Halfway between the end wheels of a rubber-tracked washing robot, a free-running wheel presses the lower run of each toothed belt onto the glass.

- It turns on a fixed pin through two sealed ball bearings, 12 × 28 × 8 mm. A sleeve holds their inner rings 33 mm apart.
- The pin's axis lies 40.8 mm above the tips of the belt's teeth, on which the wheel rolls.
- The belt is 90 mm wide, with 2.5 mm teeth. Along its middle runs a V-guide, 13 mm wide at the root, 6.5 mm high, with 38° between its flanks. The wheel must let it pass and keep the belt from wandering.
- The pin's shoulder is 25 mm inboard of the belt's middle; the side plate is 57 mm outboard of it.
- Load 200 N, with shocks of twice that, at about 110 rpm.
- Water, grit, sun, up to 50 °C.
- 300 a year.

Rolling on the tooth tips sets the diameter: 2 × 40.8 = 81.6 mm. I make the wheel 50 mm wide and centre it on the belt, so the load lies between the bearings.

Acetal suits a wet, gritty place: it does not rust and needs no coating where the teeth roll. Sunlight makes plain acetal chalky and brittle, so it must be a UV-stabilised grade. I turn it from rod, since 300 a year do not repay a mould.

The groove follows the guide's 38° with 0.6 mm of side play. Its floor is 72 mm in diameter, which leaves 0.8 mm under the guide, so the teeth carry the load and the flanks only steer.

Both bearing seats are bored to 27.85 mm, 0.15 mm tight. From 20 to 50 °C acetal opens such a seat by roughly 0.09 mm, so the rings still hold. Between the seats the bore narrows to 22 mm. Its two shoulders are 33 mm apart, like the inner rings, so the bearings are not forced against each other.

The model, in build123d:

```python
"""Road wheel. z = 0 is its inboard face, level with the pin's shoulder; z points outboard."""

import math
from build123d import *

B6001 = (12, 28, 8)
TIGHT_IN_ACETAL = 0.15
AXLE_Z = 80
BELT_TOOTH = 2.5
GUIDE_W, GUIDE_H, GUIDE_ANGLE, GUIDE_PLAY, GUIDE_CLEAR = 13, 6.5, 38, 0.6, 0.8  # K13 V-guide
WHEEL_D = 144.6
ROAD_Z = 51
ROAD_W = 50
ROAD_BORE = 22
ROAD_D = 2 * (ROAD_Z - AXLE_Z + WHEEL_D / 2 - BELT_TOOTH)
SLEEVE_L = 33


def turned(*corners):
    """Half section of a round piece through corners (diameter, z) or (diameter, z, chamfer)."""
    with BuildSketch() as half:
        Polygon(*[(c[0] / 2, c[1]) for c in corners], align=None)
        for d, z, size in (c for c in corners if len(c) > 2):
            chamfer(half.vertices().sort_by_distance((d / 2, z, 0))[0], size)
    return Plane.XZ * half.sketch


def guide_width(deep, play=0):
    """Width of the belt's V-guide so far from its root."""
    return GUIDE_W + play - 2 * deep * math.tan(math.radians(GUIDE_ANGLE / 2))


def guide_groove(root, rim, z):
    """Corners of the guide's groove about z in a rim of that diameter; root: the diameter at which the guide starts."""
    deep = GUIDE_H + GUIDE_CLEAR
    mouth, floor = guide_width((root - rim) / 2, GUIDE_PLAY) / 2, guide_width(deep, GUIDE_PLAY) / 2
    return (rim, z - mouth), (root - 2 * deep, z - floor), (root - 2 * deep, z + floor), (rim, z + mouth)


seat, deep = B6001[1] - TIGHT_IN_ACETAL, B6001[2]
with BuildPart() as wheel:
    revolve(turned((seat, 0, 0.5), (ROAD_D, 0, 1.5), *guide_groove(ROAD_D + 2 * BELT_TOOTH, ROAD_D, ROAD_W / 2), (ROAD_D, ROAD_W, 1.5),
                   (seat, ROAD_W, 0.5), (seat, deep + SLEEVE_L), (ROAD_BORE, deep + SLEEVE_L), (ROAD_BORE, deep), (seat, deep)), Axis.Z)

result = wheel.part
```
